At the right-hand end of a laboratory chiller's condenser, refrigerant leaving one tube has to turn round and enter the next, at up to 20 bar. The part that turns it is torch-brazed into two belled copper tube ends, 30 mm between centres, each with a 9.63 mm bore 8 mm deep and its mouth 15.7 mm outside the condenser's end plate; the cabinet wall is 56 mm from that plate. With nine in each chiller, 18,000 are needed a year.

A short U of plain copper tube does this with no fitting between, and copper brazes readily to copper. The tube is 9.53 mm across, which leaves 0.05 mm all round in the bells for the braze to be drawn in.

It is bent to a 15 mm centre-line radius, half the distance between the bells. Each leg has 16 mm of straight tube: 8 mm goes into the bell, and 8 mm stays outside. That outer length keeps the part flattened by bending out of the joint, where an oval tube would spoil the even gap, and gives the flame access to the bell's mouth.

Over the bend the part is 35.8 mm long. With 8 mm of that in the bells, it ends about 13 mm short of the cabinet wall.

The 0.7 mm wall carries the pressure easily: 2 MPa x 8.13 / (2 x 0.7) = 12 MPa.

The part in CadQuery (millimetres):

```python
"""Return bend."""

import cadquery as cq

TUBE_D = 9.53
TUBE_PITCH = 30
TUBE_WALL = 0.7
BEND_LEG = 16
leg = BEND_LEG

path = (
    cq.Workplane("XZ")
    .moveTo(0, 0)
    .lineTo(0, leg)
    .threePointArc((TUBE_PITCH / 2, leg + TUBE_PITCH / 2), (TUBE_PITCH, leg))
    .lineTo(TUBE_PITCH, 0)
)

tube = (
    cq.Workplane("XY")
    .circle(TUBE_D / 2)
    .circle(TUBE_D / 2 - TUBE_WALL)
    .sweep(path)
)

result = tube
```
